- Rear lid of a pool robot; opens 86° so that the filter can be lifted out.
- Datum: the middle of the hinge axis; x forward.
- Hinges: fixed posts with inner faces at y ±101.3, 5 mm pins with heads at y ±95.5, and a rubber ring of 8 mm bore in a 2.4 mm gap beside each post. A stop by each post, at x −6 and z −17 to −9, ends the swing.
- Water outlet: 62 mm across, at x −12, up to z 15. Charging tower: about 35 mm across, at x −16, y 62, up to z 10; its screw cap, 22 mm across, reaches z 27. Outlet and cap pass through.
- Shut, it rests on a deck edge at z −58 over the tracks and −72 at the rear. It meets the front cover at x −26, within y ±99 at x 46. Between these the cover reaches in with the hollow under its carrying grip, from x 23 within y ±60, and with a shelf beside the outlet, from x 0 within y ±31.6.
- Two sprung catches: y ±36, 6 mm wide; their noses reach from x −173 back to −175.7, with undersides at z −81.
- An inner panel and a foam float fasten below it with six 2.9 mm screws.
- Opened by one wet hand; trapped air must escape.
- Sun, pool water, parcel knocks. 60,000 a year.

The hood is seen, sunlit and knocked, so it is ASA, moulded with a wall of about 2.8 mm and painted outside. The arched top and a panel sunk by 1.5 mm stiffen the skin.

The pin heads and the ring gap leave room for hinge lugs 3.4 mm thick. Each has a short spigot that centres the rubber ring, and a flat lower edge that meets the stop at 86°.

At the rear a tab, 66 mm wide at its lower edge, gives the fingers a hold. Beside its root two lugs reach 2.4 mm under the catches. Their tops slope at 40°, which draws the hood down as it clicks shut and lets a pull on the tab free it. Four hollow bosses and a rib on each flank stand on the deck.

The outlet's opening is 64.4 mm wide, 1.2 mm more than the duct on each side. It is open to the front, and its round end is centred 0.8 mm behind the duct, so that the hood can swing past. Two 3 mm holes near the top release air. Six bosses take the inner panel's screws. Side slides form the hinge lugs. The latching lugs stand about 7 mm in from the tab's inner face and would lock the core, so two lifters form their tops.

The model, in build123d:

```python
"""Hood. Drawn shut. Origin on the floor between the robot's axles, z up; the brief's datum lies at (26, 0, 228)."""

import functools
import math
from build123d import *

WALL = 2.8
DRAFT = 0.6                          # least draft, on ribs, bosses and bores
PILOT = 2.7
SMALL_BOSS = 6.0
SMALL_PILOT = 2.3
PILOT_DEPTH = 12
SIDES = (-1, 1)                      # right, left
EDGE = [(108, 170), (152, 156)]      # the shell's lower edge: high over the tracks, low at both ends
RECESS_X = -147
CATCH_Y = 36
CATCH_Z = 147
HOOK_DEPTH, HOOK_SLOPE, HOOK_W = 2.4, 40, 8     # how far the hood's hooks reach under the catches, and their tops' slope
SHELL = [(122, 160, 63), (150, 157.5, 62), (172, 153.5, 64), (192, 147, 68), (218, 136, 74), (248, 121, 80)]
SWELL, FLANK_SWELL = 1700, 950       # radius of the ends and of the flanks, in plan
CREASE_Y, CREASE_Z, FLANK_LEAN = 158.4, 186, 26   # the flanks lean in; over each track an upright facet cuts them off, along an arched crease
CROWN_Z, ARCH_R, SHOULDER_R, PANEL_SUNK = 242, 247, 1, 1.5
PANEL, OVAL = (141, 126, 52, 1200), (120, 110, 72, 260)
TONGUE_Y, TONGUE_FRONT, TONGUE_REAR = 99, 72, -38
POCKET_X = (52, 117)
POCKET_Y = 57
HINGE_X = 26
HINGE_Z = 228
HINGE_PIN = 5
LUG_Y = TONGUE_Y - 3.5
LUG_T = 3.4
SEAM = 0.6
HOOD_FEET = [(-147.5, 46, 8), (-133, 135, 10)]   # hollow bosses by the tab's root and in the corners, on which the shut hood stands: x, y, diameter
FLANK_RIB_X = -105
LINER_DROP = 10.5
LINER_T = 1.8
POD_X = (-54, -16)
POD_Z = 214
LINER_SCREWS = [(-118, 60), (-82, 114), (-32, 116.5)]
PUMP_X = 14
DUCT_R = 31
PORT_X = 10
PORT_Y = 62
UP = (0, 0, 1)
DOWN = (0, 0, -1)
FORE = (1, 0, 0)
CUT = Mode.SUBTRACT


def slope(angle):
    return math.tan(math.radians(angle))


def polar(r, angle):
    return r * math.cos(math.radians(angle)), r * math.sin(math.radians(angle))


def both(points):
    """The points (x, y, ...) on the right and on the left."""
    return [(p[0], s * p[1], *p[2:]) for p in points for s in SIDES]


def level(z, x=0, y=0, way=1):
    return Plane((x, y, z), x_dir=FORE, z_dir=(0, 0, way))


def across(x, y=0, z=0, way=1):
    """A plane across the robot, facing forward or back, with its second axis up."""
    return Plane((x, y, z), x_dir=(0, way, 0), z_dir=(way, 0, 0))


def pin(at, d, length, way=UP, draft=DRAFT):
    """A boss or a cored hole, d across at its start and narrowing by its draft."""
    plane = Plane(at, z_dir=way)
    return Solid.make_cone(d / 2, d / 2 - length * slope(draft), length, plane) if draft else Solid.make_cylinder(d / 2, length, plane)


def pilot(at, way, d=PILOT, depth=PILOT_DEPTH):
    """The cored hole for a tapping screw, d across half way down, with its lead-in."""
    return pin(at, d + depth * slope(DRAFT), depth, way).fuse(pin(at, d + 1.2, 0.6, way, 45))


def prism(plane, corners, depth, r=0, draft=0):
    """A polygon with corners of radius r, raised from the plane and narrowing by its draft."""
    area = sum(a[0] * b[1] - a[1] * b[0] for a, b in zip(corners, corners[1:] + corners[:1]))
    face = Face(Wire.make_polygon([plane.from_local_coords(c) for c in corners[::1 if area > 0 else -1]]))
    face = face.fillet_2d(r, face.vertices()) if r else face
    return Solid.extrude_taper(face, plane.z_dir * depth, draft) if draft else Solid.extrude(face, plane.z_dir * depth)


def pad(plane, w, h, depth, r=0, draft=DRAFT):
    """A rib, pad or pocket, w by h about the plane's origin."""
    return prism(plane, [(-w / 2, -h / 2), (w / 2, -h / 2), (w / 2, h / 2), (-w / 2, h / 2)], depth, r, draft)


def through(profile, half, y=0):
    """A side profile of (x, z) corners, run across the robot to both sides of y."""
    return prism(Plane.XZ.offset(-half - y), profile, 2 * half)


def plan(z, a, b, r, swell=SWELL, flank_swell=None):
    """A squarish outline, 2a by 2b: ends of radius swell and flanks of the same or their own, joined by corners of radius r."""
    flank_swell = flank_swell or swell
    front, side = Vector(a - swell, 0), Vector(0, b - flank_swell)
    span = side - front
    along = ((swell - r) ** 2 - (flank_swell - r) ** 2 + span.length ** 2) / (2 * span.length)
    corner = front + (span * along + Vector(-span.Y, span.X) * math.sqrt((swell - r) ** 2 - along ** 2)) / span.length
    p, q = (centre + (corner - centre).normalized() * radius for centre, radius in ((front, swell), (side, flank_swell)))
    m = corner + ((p + q) / 2 - corner).normalized() * r
    at = lambda v, sx, sy: (sx * v.X, sy * v.Y, z)
    arcs = [(at(p, 1, -1), (a, 0, z), at(p, 1, 1)), (at(p, 1, 1), at(m, 1, 1), at(q, 1, 1)), (at(q, 1, 1), (0, b, z), at(q, -1, 1)), (at(q, -1, 1), at(m, -1, 1), at(p, -1, 1))]
    arcs += [tuple((-x, -y, z) for x, y, z in arc) for arc in arcs]
    return Wire([Edge.make_three_point_arc(*arc) for arc in arcs])


def arch(drop):
    """All that lies more than drop under the shell's arched top."""
    return Solid.make_cylinder(ARCH_R - drop, 400, Plane((0, -200, CROWN_Z - ARCH_R), x_dir=DOWN, z_dir=(0, 1, 0)))


def arch_z(x, drop=0):
    return CROWN_Z - ARCH_R + math.sqrt((ARCH_R - drop) ** 2 - x * x)


def facets(inset=0, lean=1):
    """All that lies between the two upright facets, inset at the crease's height."""
    return pad(level(CREASE_Z - 80), 400, 2 * (CREASE_Y - inset + 80 * slope(lean)), 160, draft=lean)


@functools.cache
def dome(wall=0, drop=0):
    """The shell's body, or the room that lies wall inside its sides and drop under its top."""
    half_width = lambda z: CREASE_Y - (z - CREASE_Z) * slope(FLANK_LEAN) - wall / polar(1, FLANK_LEAN)[0]
    rows = [(z - (4 if wall and k == 0 else 0), a - wall * (1 + k / 55), r - wall) for k, (z, a, r) in enumerate(SHELL)]
    body = (Solid.make_loft([plan(z, a, half_width(z), r, SWELL, FLANK_SWELL) for z, a, r in rows]) & arch(drop)).solid()
    body = body.fillet(2 if wall else SHOULDER_R, [e for e in body.edges() if e.bounding_box().min.Z > 180])
    return (body & facets(wall)).solid()


def under_edge(lift=0):
    """All that lies under the shell's lower edge."""
    (x0, z0), (x1, z1) = [(x, z + lift) for x, z in EDGE]
    with BuildSketch(Plane.XZ.offset(-220)) as side:
        with BuildLine():
            for s in SIDES:
                bend = TangentArc((s * x0, z0), (s * (x0 + x1) / 2, (z0 + z1) / 2), tangent=(s, 0))
                TangentArc(bend @ 1, (s * x1, z1), tangent=bend % 1)
            Polyline((x1, z1), (220, z1), (220, 0), (-220, 0), (-220, z1), (-x1, z1))
            Line((-x0, z0), (x0, z0))
        make_face()
    return Solid.extrude(side.sketch.face(), (0, -440, 0))


def hood_tab(shrink=0):
    """The tab at the hood's rear edge, seen from behind."""
    top = EDGE[1][1]
    return prism(across(-230), [(-56 + shrink, top + 4), (-33 + shrink, 127 + shrink), (33 - shrink, 127 + shrink), (56 - shrink, top + 4)], 88, 3)


def tongue(grow=0):
    """The hood's oval middle, which reaches forward between the front cover's arms."""
    x0, x1, y = TONGUE_REAR - grow, TONGUE_FRONT + grow, TONGUE_Y + grow
    return prism(level(200), [(x0, -y), (x1, -y), (x1, y), (x0, y)], 60, 38 + grow)


def upright(a, b, r, swell, way):
    """An outline carried through the top, narrowing upward (1) or downward (-1)."""
    face = Face(plan(220 - 40 * way, a + 1.4, b + 1.4, r + 1.4, swell))
    return Solid.extrude_taper(face if face.normal_at().Z * way > 0 else -face, (0, 0, 80 * way), 2)


@functools.cache
def shell():
    """Front cover and hood as one skin: a ridge all round, a sunk panel inside it, and a raised oval."""
    sunk = upright(*PANEL, -1).cut(upright(*OVAL, 1)).cut(arch(PANEL_SUNK))
    room = dome(WALL, WALL + PANEL_SUNK).fuse((upright(*(size - 3 for size in OVAL), 1) & arch(WALL)).solid())
    return dome().cut(sunk).cut(room).cut(under_edge().cut(hood_tab())).solid()


def hood_openings(grow=0):
    """The pump outlet, the notch round the grip's hollow, and the hole round the charging port's tower."""
    outlet, x = DUCT_R + 2 * SEAM + grow, POCKET_X[0] - WALL - 1.5
    return [pin((PUMP_X - 0.8, 0, 215), 2 * outlet, 40, UP, 0),
            pad(level(215, PUMP_X + 39.2), 80, 2 * outlet, 40, draft=0),                              # the hood parts from the front cover beside the duct
            pad(level(215, x + 25), 50, 2 * (POCKET_Y + WALL + 0.1), 40, 14.5, 0),
            pin((PORT_X, PORT_Y, 215), 37 + 2 * grow, 40, UP, 0)]


def liner_seat(x):
    return POD_Z + LINER_T if POD_X[0] < x < POD_X[1] else arch_z(x, LINER_DROP) - 1.2


behind = through([(-0.4, 100), (-0.4, 250), (-200, 250), (-200, 100)], 200).fuse(tongue())
groove = (tongue(0.5).cut(tongue(-0.5)) & pad(level(200, -30), 58, 220, 60, draft=0)).solid().cut(arch(0.6))
tip, heel = (RECESS_X - 0.3, CATCH_Z - 0.2 - HOOK_DEPTH * slope(HOOK_SLOPE)), RECESS_X - 1.3 - HOOK_DEPTH
hook = [(-162, CATCH_Z + 1), (heel, CATCH_Z - 0.2 + slope(HOOK_SLOPE)), tip, (tip[0], tip[1] - 1), (tip[0] - 2, CATCH_Z - 6), (-162, CATCH_Z - 6.3)]
inside = dome(WALL / 2, WALL)
with BuildPart() as hood:
    add((shell() & behind).solid())
    add([groove, *hood_openings()], mode=CUT)
    add([pin((-4, s * 86, 230), 3, 20, UP, 0) for s in SIDES], mode=CUT)                          # trapped air leaves here
    for s in SIDES:                                                                               # hinge lugs
        with BuildSketch(Plane.XZ.offset(-s * (LUG_Y + LUG_T / 2))):
            with Locations((HINGE_X, HINGE_Z)):
                Circle(6.5)
            Polygon((HINGE_X - 5.4, HINGE_Z - 3.6), (HINGE_X, HINGE_Z - 6.5), (HINGE_X + 13, HINGE_Z - 6.5), (HINGE_X + 13.4, HINGE_Z + 9.5), (HINGE_X - 17, HINGE_Z + 12.4), align=None)
        extrude(amount=LUG_T / 2, both=True)
        add(pin((HINGE_X, s * (TONGUE_Y - 0.1), HINGE_Z), 8, 1.5, (0, s, 0)))                     # spigot of the friction ring
        add(pin((HINGE_X, s * (TONGUE_Y + 2), HINGE_Z), HINGE_PIN + 0.2, 6, (0, -s, 0), 0), mode=CUT)
        lug = through(hook, HOOK_W, s * CATCH_Y) & pad(level(CATCH_Z + 1, RECESS_X - 7, s * CATCH_Y, -1), 20, HOOK_W, 8)
        add((lug & inside).solid())                                                               # latching lugs by the tab's root; a pull on the tab frees them
        add(pad(level(CATCH_Z - 6.5, RECESS_X - 5.6, s * CATCH_Y), 4.4, HOOK_W - 3.4, 4, 0.5), mode=CUT)
        add((pad(level(EDGE[0][1], FLANK_RIB_X, s * 156), 1.8, 14, 30, draft=-DRAFT) & inside).solid())   # a rib stands on the deck's ledge
    for x, y, d in both(HOOD_FEET):
        foot = pin((x, y, EDGE[1][1]), d, 50, UP, -DRAFT).cut(under_edge(0.1))
        add((foot & inside).solid())
        add((pin((x, y, EDGE[1][1]), d - 3.4, 50) & dome(WALL + 0.4, WALL + 2)).solid(), mode=CUT)
    for x, y in both(LINER_SCREWS):
        add((pin((x, y, liner_seat(x)), SMALL_BOSS, 30, UP, -DRAFT) & arch(2.2)).solid())
        add(pilot((x, y, liner_seat(x)), UP, SMALL_PILOT, max(arch_z(x, 6) - liner_seat(x), 8.2)), mode=CUT)

result = hood.part
```
